- Lifts a camera drone; turns anticlockwise seen from above.
- Per rotor: 5 N in hover and 12 N at full power. The motor gives 0.25 N m at 6,600 rpm.
- Sits on a 5.95 mm spigot, 5 mm high, that rises from a flat 20 mm flange. An M5 stud reaches 18 mm above the flange and also takes a washer and locknut, 7.2 mm together.
- Neighbouring rotors have the same diameter, with their axes 319 mm away.
- Hover power matters most, as it sets the flight time.
- Hirers strike grass and branches; broken ones are thrown away.
- 1,600 a year.

A large disc hovers on least power, so the two blades span 305 mm and leave 14 mm to the next propeller. A pitch of 114 mm loads the motor to its 0.25 N m at about 6,600 rpm.

Glass-filled nylon is tough enough for grass and cheap enough to discard, and the volume pays for a mould.

The chord grows to 31 mm at mid-blade and narrows to 4 mm at the tip. Thickness falls from 5 mm at the root to 1.3 mm. A blade of about 9 g, centred 72 mm out, pulls with 0.009 × 0.072 × 691² = 310 N, roughly 10 MPa over 30 mm² at the root. At full power each blade also lifts 6 N, about 110 mm out. At the root, 9 mm out, that makes a bending moment of 6 × 101 = 606 N mm. On a section modulus of about 17 mm³ it adds at most 36 MPa, as the pull holds the blade straighter. The sum of 46 MPa is under half of the 100 MPa or so that damp glass-filled nylon bears.

The edges are 0.9 mm thick, because the mould doesn't fill sharper ones. Near the hub the blade angle is held to 26°. The hub is 14 mm across and 7 mm thick, with 2° of draft each way and a 6 mm bore.

CAD program (CadQuery, mm):

```python
"""Anticlockwise propeller. The origin is the middle of the hub, 3.5 mm above the flange; z points up."""

import math
import cadquery as cq

PROP_D, PROP_PITCH, PROP_BORE, PROP_HUB = 305, 114, 6, (14, 7)
PROP_EDGE, PROP_STEEPEST = 0.9, 26  # the mould doesn't fill a sharper edge
BLADE = ((4, 9, 5), (9, 9.5, 4.8), (16, 12, 4.2), (25, 17, 3.6), (36, 23, 3.2), (50, 28, 2.9), (66, 31, 2.7), (82, 31, 2.5),
         (98, 29, 2.3), (113, 25.5, 2), (126, 21.5, 1.8), (137, 17, 1.6), (145, 12.5, 1.5), (150, 8, 1.4), (PROP_D / 2, 4, 1.3))
AEROFOIL = ((0, 0), (0.1, 0.65), (0.33, 1), (0.67, 0.65), (1, 0))  # share of the chord, share of the thickness


def blade_edges(r, chord, hand):
    """Leading and trailing edge (y, z) of the blade along +x; hand 1 turns anticlockwise from above."""
    twist_in = min(max((r - BLADE[1][0]) / (BLADE[3][0] - BLADE[1][0]), 0), 1)
    angle = twist_in * min(math.atan(PROP_PITCH / (2 * math.pi * r)), math.radians(PROP_STEEPEST))
    wide, drop = chord * math.cos(angle), chord * math.sin(angle)
    front, top = wide * (0.5 - 0.1 * twist_in), drop / 4
    return (hand * front, top), (hand * (front - wide), top - drop)


hand = 1
bore = PROP_BORE

sections = []
for r, chord, thick in BLADE:
    (y0, z0), (y1, z1) = blade_edges(r, chord, hand)
    belly = (thick - PROP_EDGE) * max(0.5 - r / 100, 0.1)
    back = thick - PROP_EDGE - belly
    upper, lower = ([(y0 + (y1 - y0) * s, z0 + (z1 - z0) * s + way * (PROP_EDGE / 2 + rise * f)) for s, f in AEROFOIL] for way, rise in ((1, back), (-1, belly)))
    section = (
        cq.Workplane("YZ", origin=(r, 0, 0))
        .moveTo(*upper[0])
        .spline(upper[1:], includeCurrent=True)
        .lineTo(*lower[-1])
        .spline(lower[-2::-1], includeCurrent=True)
        .close()
    )
    sections.append(section.val())
blade = cq.Workplane(obj=cq.Solid.makeLoft(sections))

result = (
    cq.Workplane("XY")
    .transformed(rotate=(0, 0, 90))
    .circle(PROP_HUB[0] / 2)
    .extrude(PROP_HUB[1] / 2, both=True, taper=2)
    .union(blade)
    .union(blade.rotate((0, 0, 0), (0, 0, 1), 180))
    .cut(cq.Workplane("XY").circle(bore / 2).extrude(PROP_HUB[1], both=True))
)
```
